A hydraulic cylinder slews each manipulator arm of our underwater vehicle. Its anchor bracket stands on the 12 mm deck and needs something solid below to screw into.

Measure x aft from the front skid beam's aft face, y from the vehicle's centreline. The next beam's front face is at x = 346 mm. Both beams are 6061 aluminium box, 75 mm high, and the deck lies on them.

Six M12 screws come down at (56.5, 213.1), (133.4, 300.0), (91.7, 182.0), (168.6, 268.9), (126.9, 150.9) and (203.8, 237.7) mm, and reach 20 mm below the deck.

The cylinder pushes 29 kN level, 59 mm above the deck's upper face. The part works in sea water. Port and starboard are mirror images, and one part should serve both. We need 24 a year.

The pad has to turn a level push above the deck into load on two beams. I bridge the gap with 6061-T6 plate, 346 × 260 × 20 mm, welded to both beams with its top flush under the deck. It is the beams' own alloy, so it welds to them and makes no galvanic couple with them.

At the pad's top the moment is 29 kN × 71 mm = 2.1 kN·m, and about half goes to each beam. Across 260 mm less two 12 mm holes that is 1.03 kN·m / 15,700 mm³ = 65 MPa.

The welds shape the pad's ends. No bead can stand proud under the deck, so square ends would leave only a fillet below. With a 7 mm throat that would bear 1.03 kN·m / 2,100 mm³ = 490 MPa, and 6061 beside a weld yields at about 105 MPa. So both 260 mm ends have an 8 mm × 45° bevel on both faces, welded full and ground flush on top. Even if the 4 mm land between the bevels stays unfused, the two welds at each end bear 1.03 kN·m / 17,200 mm³ = 60 MPa.

The 20 mm thickness gives the M12 screws 1.7 diameters of thread, the full length that they reach. The nearest hole keeps 15 mm from its centre to the edge. The outline is laser-cut and the bevels, alike on both faces, are milled; the six holes are drilled in a jig and tapped right through, so the same pad turned over fits the other side.

CAD program (build123d, mm):

```python
"""Anchor pad. X runs aft, and the front skid beam's aft face is at x = -770; y = 0 is the vehicle's centreline, z = 0 the pad's underside."""

import math
from build123d import *

def grid(xs, ys):
    return [(x, y) for x in xs for y in ys]


def polar(radius, angle, centre=(0, 0)):
    return centre[0] + radius * math.cos(math.radians(angle)), centre[1] + radius * math.sin(math.radians(angle))


def at_z(z, points):
    return [(x, y, z) for x, y in points]


def rectangle(x0, x1, y0, y1, radius=0):
    return [(x0, y0, radius), (x1, y0, radius), (x1, y1, radius), (x0, y1, radius)]


Z = Vector(0, 0, 1)
DRILL_POINT = math.tan(math.radians(20))
CUT = Mode.SUBTRACT
BEAM = 50
DECK_END = -395
SKID_BEAMS_X = (-795, DECK_END - 4, 340, 750)
ARM_X = -905
ARM_Y = 460
ANCHOR_REACH = 321
ANCHOR_ANGLE = 41.5
ANCHOR_BOLTS = grid((-14, 33, 80), (-58, 58))
WELD_BEVEL = 8  # on both faces, so that the pad can be turned over; a 4 mm land stays between
ANCHOR_AT, ANCHOR_PAD_T, ANCHOR_PAD_Y = polar(ANCHOR_REACH, -ANCHOR_ANGLE, (ARM_X, ARM_Y)), 20, 136
ANCHOR_THREADS = [polar(across, 90 - ANCHOR_ANGLE, polar(along, -ANCHOR_ANGLE, ANCHOR_AT)) for along, across in ANCHOR_BOLTS]


def outline(corners, plane=Plane.XY):
    """A polygon; a corner's third number is its radius."""
    with BuildSketch(plane) as sketch:
        with BuildLine():
            Polyline(*[c[:2] for c in corners], close=True)
        make_face()
        for c in corners:
            if len(c) > 2 and c[2]:
                fillet(sketch.vertices().sort_by_distance((*c[:2], 0))[0], c[2])
    return sketch.sketch


def section(profile):
    """Half a section about Z from (radius, z); a third number is that corner's chamfer."""
    points = []
    for before, p, after in zip(profile[-1:] + profile[:-1], profile, profile[1:] + profile[:1]):
        if len(p) > 2:
            points += [tuple(p[i] + (q[i] - p[i]) * p[2] / math.dist(p[:2], q[:2]) for i in (0, 1)) for q in (before, after)]
        else:
            points.append(p)
    return outline(points, Plane.XZ)


def facing(point, way, x=None):
    """A place with its Z along way."""
    return Location(Plane(origin=point, x_dir=x, z_dir=way))


def holes(points, way, profile):
    """Holes of one profile (radius, depth) in a face that looks along way."""
    cutter = Solid.revolve(section([(0, -profile[0][1]), *[(r, -depth) for r, depth in profile]]).face(), 360, Axis.Z)
    with Locations(*[facing(p, way) for p in points]):
        add(cutter, mode=CUT)


def drill(points, way, d, depth, blind=False):
    holes(points, way, [(d / 2, 0), (d / 2, depth), (0, depth + blind * DRILL_POINT * d / 2)])


with BuildPart() as pad:
    extrude(outline(rectangle(SKID_BEAMS_X[0] + BEAM / 2, SKID_BEAMS_X[1] - BEAM / 2, ANCHOR_PAD_Y, ANCHOR_PAD_Y + 260)), ANCHOR_PAD_T)
    chamfer(pad.edges().filter_by(Axis.Y), WELD_BEVEL)  # the ends that are welded to the beams
    drill(at_z(ANCHOR_PAD_T, ANCHOR_THREADS), Z, 12, ANCHOR_PAD_T)

result = pad.part
```
